Between gearbox shaft and wheel a small rover needs a piece that drives the wheel and lets it come off with one screw. Datum: its inner end, z outward.

- Shaft: 3.97 mm, reaching to z = 8.2, with a flat 1.5 mm from the axis from z = 1.7.
- An 8 mm shim washer runs against the datum face.
- Wheel: hexagonal socket, 12.2 mm across flats, from z = 9 to its bottom at z = 14. An M4 screw enters from outside and reaches in to z = 9.
- The piece must stay put along the shaft, since it limits the shaft's end play.
- Torque 0.25 N m at worst; 49 N across the wheel at z = 10.5.
- 3,000 a year, greased gearbox nearby, dry rooms.

Bar of 12 mm across flats already has the shape that the wheel's socket needs, so the hub is sawn from brass hexagon bar and turned. Brass threads cleanly in both sizes.

The outer 7 mm stay hexagonal, and the socket covers 5 mm of them. The inner 7 mm are turned to 11 mm diameter.

The 4.00 mm bore is reamed from the inner end, with a 0.3 mm lead-in, and continues as an M4 thread for the wheel's screw. Shaft and screw so share one axis.

A cross thread of M3 at z = 3.8 puts a set screw on the shaft's flat, inside its ends. The distance from flat to outside is 5.5 - 1.5 = 4 mm, so a 4 mm screw ends flush. It holds the hub in both turning and sliding. The hexagon's front corners are chamfered to find the socket.

CAD program (OpenSCAD, mm):

```openscad
// Hub.

$fn = 96;

HUB_AF = 12;
HUB_HEX_L = 7;
HUB_D = 11;
HUB_L = 14;
HUB_BORE = 4;
HUB_SET_Z = 3.8;
HUB_EDGE = 0.5;
HUB_LEAD = 0.3;
HUB_CORNER = HUB_AF / 2 / cos(30);

eps = 0.01;

// A round piece from its half section (radius, z).
module turned(points) {
    rotate_extrude() polygon(points);
}

module hexagon(across_flats) {
    circle(r = across_flats / 2 / cos(30), $fn = 6);
}

module hub() {
    r = HUB_D / 2;
    corner = HUB_CORNER;

    difference() {
        intersection() {
            linear_extrude(HUB_L) hexagon(HUB_AF);
            turned([
                [0, 0], [r - HUB_EDGE, 0], [r, HUB_EDGE], [r, HUB_L - HUB_HEX_L],
                [corner + 0.1, HUB_L - HUB_HEX_L], [corner + 0.1, HUB_L - 1.1],
                [corner - 1, HUB_L], [0, HUB_L]
            ]);
        }

        // reamed for the shaft, then M4 to the end
        translate([0, 0, -eps]) {
            cylinder(h = HUB_L + 2 * eps, r = HUB_BORE / 2);
            cylinder(h = HUB_LEAD + eps, r1 = HUB_BORE / 2 + HUB_LEAD + eps, r2 = HUB_BORE / 2);
        }

        // M3
        translate([0, 0, HUB_SET_Z])
            rotate([-90, 0, 0])
                cylinder(h = r + eps, r = 3 / 2);
    }
}

hub();
```
